A resolver's stator sits in a round recess at the rear of a motor. At assembly it is turned by hand until its signal is right, and must then be held fast. Three of these parts hold it. Radii are from the motor's axis.

- Resolver: rim 52.4 across; behind the rim its body is 48 across.
- Each part has one M3 screw at radius 29.5, tightened to 0.8 N m, with a head 5.5 across.
- Round the screw the housing lies 0.5 below the rim's face. From radius 32 to about 33.7 it rises level with the rim again.
- The part shouldn't swing round as its screw is tightened.
- Dry, sealed room, warm. 9,000 a year.

For 9,000 small flat pieces a year, one stroke that pierces and blanks is enough. They are 2 mm DC01 steel, tumbled and zinc plated.

- The shape is a washer 12 across with one flat, 5.2 from the middle of its 3.4 hole. The flat reaches in to radius 24.3, so it laps the rim by 1.9 mm.
- The resolver's body is then 0.3 mm from the flat. If the clamp starts to turn with the screw, its corner meets the body and stops it.
- The round side rests on the raised heel, so the clamp bridges the 0.5 gap, and the screw presses it onto the rim.
- The screw pulls 0.8 / (0.2 x 0.003) = 1.3 kN. The rim's edge is 3.3 from the screw and the heel's 2.5, so the rim gets 2.5 / 5.8 of that, nearly 0.6 kN a clamp. Both edges lie close to the head's own, which keeps the bending small.

CAD program (CadQuery, mm):

```python
"""Resolver clamp. The origin is in the middle of the screw's hole, and x points away from the motor's axis."""

import cadquery as cq

M3_HOLE = 3.4
CLAMP_D = 12
CLAMP_TOE = 5.2
CLAMP_T = 2

# A thick washer with a flat: the flat side laps the resolver's rim, the round side rests on the heel.
clamp = (
    cq.Workplane("XY")
    .circle(CLAMP_D / 2)
    .circle(M3_HOLE / 2)
    .extrude(CLAMP_T)
    .intersect(
        cq.Workplane("XY")
        .box(CLAMP_D, 2 * CLAMP_D, CLAMP_T, centered=(False, True, False))
        .translate((-CLAMP_TOE, 0, 0))
    )
)

result = clamp
```
